Please design the output gear of the brush roller's gearbox. Depths run from the case's roller-side face into the gearbox.

An acetal idler drives it: 34 teeth, module 0.7, 20°, profile shift -0.3, teeth from 5.3 to 8.9 deep, axis 18.9 mm away. Two ball bearings wait in the case and lid: 10 × 15 × 4, sealed, at 0.9 to 4.9 deep, and 3 × 7 × 3 at 7.5 to 10.5. The lid's sleeve round the small one is 9.4 mm wide and also begins 7.5 deep.

The roller's end is a 5.0 mm square that reaches 4.5 deep, its last 1.4 mm tapered 10° a side. The owner removes the roller by swinging its far end down about 10° and drawing it away, so the square must turn the roller yet let go at that tilt.

Speed is 1,200 rpm. Torque is 0.05 N·m, and 0.18 N·m when the roller jams. Hair and dust arrive from the roller's side. 60,000 a year.

With 18.9 mm between axes, the idler's 34 teeth leave 20 for this gear. PA6 runs against the acetal idler, and moulding joins teeth, bearing seats and socket in one piece.

The large bearing surrounds the socket. Its 10.04 mm hub holds a 5.3 mm square, 4.75 deep, with about 1.4 mm of wall at the corners behind the flare. The socket's outer 1.4 mm flares 10° a side, which with the loose fit lets the square tilt out.

The small bearing must overlap the teeth in depth, so the gear's far face is recessed 9.9 mm wide and the bearing sits partly inside it. The 3.04 mm stub is the thinner of the two journals. In a jam the teeth push with 0.18 / 0.007 / cos 20° = 27 N, of which the stub takes about 19 N, 1.5 mm from its root: 10 MPa.

Both seats are 0.04 mm over the bearings' bores for a light press. A shoulder beside the large bearing sets the depth.

The part in build123d (millimetres):

```python
"""Roller gear. Its hub and its stub run in ball bearings; the hub's square socket is flared, so that the roller tilts out.

z = 0 is the teeth's face toward the roller, 5.3 mm deep, and z grows into the gearbox.
LAYER_B, DRIVE_H, DRIVE_GRIP and DRIVE_BEARING_Z count from the case's roller-side face; only the last is negative into the gearbox.
"""

import math
from build123d import *

DRAFT, LEAD = 1, 0.3  # LEAD: the chamfer at the mouth of a fit
ROLLER_STAGE = (0.7, 34, 20)
SHIFT, BACKLASH = 0.3, 0.16  # in modules
LAYER_B = 5.3
DRIVE_H = 9.2
DRIVE_SQUARE = 5
DRIVE_GRIP = 4.5
HUB_BEARING, STUB_BEARING, DRIVE_BEARING_Z = (10, 15, 4), (3, 7, 3), (-4.9, -10.5)  # 6700 and 683: bore, outside, width


def tan(degrees):
    return math.tan(math.radians(degrees))


def polar(radius, angle, centre=(0, 0)):
    return centre[0] + radius * math.cos(math.radians(angle)), centre[1] + radius * math.sin(math.radians(angle))


def flat(points, radius=0):
    """An outline through corners (x, y) or (x, y, radius)."""
    if sum(a[0] * b[1] - a[1] * b[0] for a, b in zip(points, [*points[1:], points[0]])) < 0:
        points = points[::-1]
    with BuildSketch() as sketch:
        Polygon(*[p[:2] for p in points], align=None)
        for x, y, *own in points:
            if corner := (own or [radius])[0]:
                fillet(sketch.vertices().sort_by_distance((x, y, 0))[0], corner)
    return sketch.face()


def oblong(x0, x1, y0, y1, radius=0):
    return flat([(x0, y0), (x1, y0), (x1, y1), (x0, y1)], radius)


def patch(at, wide, long, radius=0):
    return oblong(at[0] - wide / 2, at[0] + wide / 2, at[1] - long / 2, at[1] + long / 2, radius)


def grown(section, by):
    with BuildSketch() as sketch:
        add(section)
        offset(amount=by, kind=Kind.INTERSECTION)
    return sketch.face()


def prism(section, z0, z1, draft=DRAFT):
    """The section at z0, narrowing by the draft toward z1."""
    face = section if section.normal_at().Z > 0 else -section
    way = Vector(0, 0, abs(z1 - z0))
    solid = (Solid.extrude_taper(face, way, draft) if draft else Solid.extrude(face, way)).solid()
    return Pos(0, 0, z0) * (solid if z1 > z0 else solid.mirror(Plane.XY))


def flare(section, z0, z1, draft=DRAFT):
    """The section at z0, widening by the draft toward z1."""
    return prism(grown(section, abs(z1 - z0) * tan(draft)), z1, z0, draft)


def peg(d, z0, z1, at=(0, 0), draft=DRAFT):
    """A round of diameter d at z0, narrowing by the draft toward z1."""
    plane, high = Plane((*at, z0), x_dir=(0.6, 0.8, 0), z_dir=(0, 0, z1 - z0)), abs(z1 - z0)
    return Solid.make_cone(d / 2, d / 2 - high * tan(draft), high, plane) if draft else Solid.make_cylinder(d / 2, high, plane)


def spun(profile, at=(0, 0), start=90, arc=360):
    """The profile (r, z) or (r, z, radius) revolved about an upright axis."""
    return Pos(*at) * Rot(0, 0, start) * Solid.revolve(Plane.XZ * flat(profile), arc, Axis.Z)


def cut(*shapes):
    add(list(shapes), mode=Mode.SUBTRACT)


def teeth(module, count, shift):
    """Involute teeth of 20 degrees, one of them centred on +x."""
    pitch = module * count / 2
    base, tip, root = pitch * math.cos(math.radians(20)), pitch + module * (0.95 + shift), pitch - module * (1.25 - shift)

    def flank(r, side):
        slope = math.degrees(math.acos(min(base / r, 1)))
        return side * (math.degrees((math.pi / 2 + 2 * shift * tan(20) - BACKLASH / 2) / count + tan(20) - tan(slope)) - 20 + slope)

    low, step, edges = max(base, root), 360 / count, []
    for k in range(count):
        rise, fall = [[polar(r, k * step + flank(r, side)) for r in (low, (low + tip) / 2, tip)] for side in (-1, 1)]
        feet = [polar(root, k * step + flank(low, side)) for side in (-1, 1)]
        edges += [Edge.make_three_point_arc(*rise), Edge.make_line(rise[2], fall[2]), Edge.make_three_point_arc(*fall[::-1]),
                  Edge.make_line(feet[1], polar(root, (k + 1) * step + flank(low, -1)))]
        if low > root:
            edges += [Edge.make_line(feet[0], rise[0]), Edge.make_line(fall[0], feet[1])]
    return Face(Wire(edges))


def pinion_of(stage):
    return teeth(stage[0], stage[1], SHIFT)


wide, hub, stub = DRIVE_H - LAYER_B - 0.3, HUB_BEARING[0] / 2 + 0.02, STUB_BEARING[0] / 2 + 0.02
shoulder, end = -DRIVE_BEARING_Z[0] - LAYER_B, -DRIVE_BEARING_Z[1] - LAYER_B
neck, socket = end - STUB_BEARING[2], patch((0, 0), DRIVE_SQUARE + 0.3, DRIVE_SQUARE + 0.3, 0.3)
with BuildPart() as gear:
    extrude(pinion_of((ROLLER_STAGE[0], ROLLER_STAGE[2])), wide, dir=(0, 0, 1))
    cut(peg(9.9, wide, neck - 0.3))
    add(spun([(0, -LAYER_B), (hub - LEAD, -LAYER_B), (hub, LEAD - LAYER_B), (hub, shoulder), (hub + 0.6, shoulder), (hub + 0.6, 0.5), (2.1, 0.5), (2.1, neck),
              (stub, neck), (stub, end - LEAD), (stub - LEAD, end), (0, end)]))
    cut(prism(socket, -LAYER_B, DRIVE_GRIP + 0.25 - LAYER_B, 0), flare(socket, 1.4 - LAYER_B, -LAYER_B, 10))

result = gear.part
```
